- A glass lifter's frame turns on a 35 mm shaft and is held by a sprung round pin, 15.9 mm across. This part gives the pin its stops.
- It lies on the frame's aluminium plate, 15.9 thick and 381 square, which has a 17 mm wide slot behind each stop.
- Stops, measured from the shaft's axis: radius 116, at 0, 60, 90, 150, 180, 240, 270 and 330°.
- Worst load: an off-centre pane puts 311 N m on the joint, or 2.7 kN sideways on the pin.
- An acetal thrust washer, 98 across, runs on its face round the shaft. The carrier passes 3 mm above that face.
- The pin drops in thousands of times, outdoors, with grit about.
- 300 a year.

The pin strikes and rubs at the same eight places, which would soon wear soft aluminium, so the stops are cut in a replaceable steel plate. The round pin meets a flat side, so in S355 sheet, 3.04 thick, it first touches along a line, where 2.7 kN makes a peak of about 2000 MPa. That is far past the 355 MPa yield, so the worst load dents the edge. At 355 MPa the contact is 2.7 kN / (3.04 x 355) = 2.5 mm wide, which makes the dent at most 2.5² / (8 x 8) = 0.1 mm deep. The stop still holds. Laser cutting makes all the openings in one pass.

Each stop is a window 31 long toward the shaft and 16.8 wide. The pin touches only the two sides that hold it, with 0.9 mm of play. The slots beneath are 0.2 wider and help once the plate gives a little.

The centre hole is 35.2, a close fit on the shaft, so the shaft takes the pin's sideways push. Four M4 screws are left with the torque. At 181 from the axis they carry 311 / (4 x 0.181) = 430 N each. They are countersunk, so no head stands above the face. The plate is 280 square, which puts the screws well outside the stops.

CAD program (CadQuery, mm):

```python
"""Wear plate."""

import cadquery as cq

CLEAR = {2.5: 2.9, 3: 3.4, 4: 4.5, 5: 5.5, 6: 6.6, 8: 9, 12: 12.2, 16: 16.5}
SINK = 2.24  # ISO 10642 head, in thread diameters
QUARTERS = ((1, 1), (-1, 1), (-1, -1), (1, -1))
stop_r = 116
stop_angles = (0, 60, 90, 150, 180, 240, 270, 330)
stop_hole = (31, 16.8)
wear_size, wear_t, wear_r, wear_screw, wear_m = 280, 3.04, 12, 128, 4
spindle_d = 35
spindle_hole = spindle_d + 0.2


def grid(size):
    return [(i * size[0] / 2, j * size[1] / 2) for i, j in QUARTERS]


part = (
    cq.Workplane("XY")
    .box(wear_size, wear_size, wear_t, centered=(True, True, False))
    .edges("|Z")
    .fillet(wear_r)
    .faces(">Z")
    .workplane(origin=(0, 0, wear_t))
    .hole(spindle_hole)  # the spindle takes the latch's push, the screws only its torque
    .pushPoints(grid((2 * wear_screw, 2 * wear_screw)))
    .cskHole(CLEAR[wear_m], SINK * wear_m, 90)
)

stop = (
    cq.Workplane("XY")
    .box(*stop_hole, wear_t, centered=(True, True, False))
    .edges("|Z")
    .fillet(2)
    .translate((stop_r, 0, 0))
)
for a in stop_angles:
    part = part.cut(stop.rotate((0, 0, 0), (0, 0, 1), a))

result = part
```
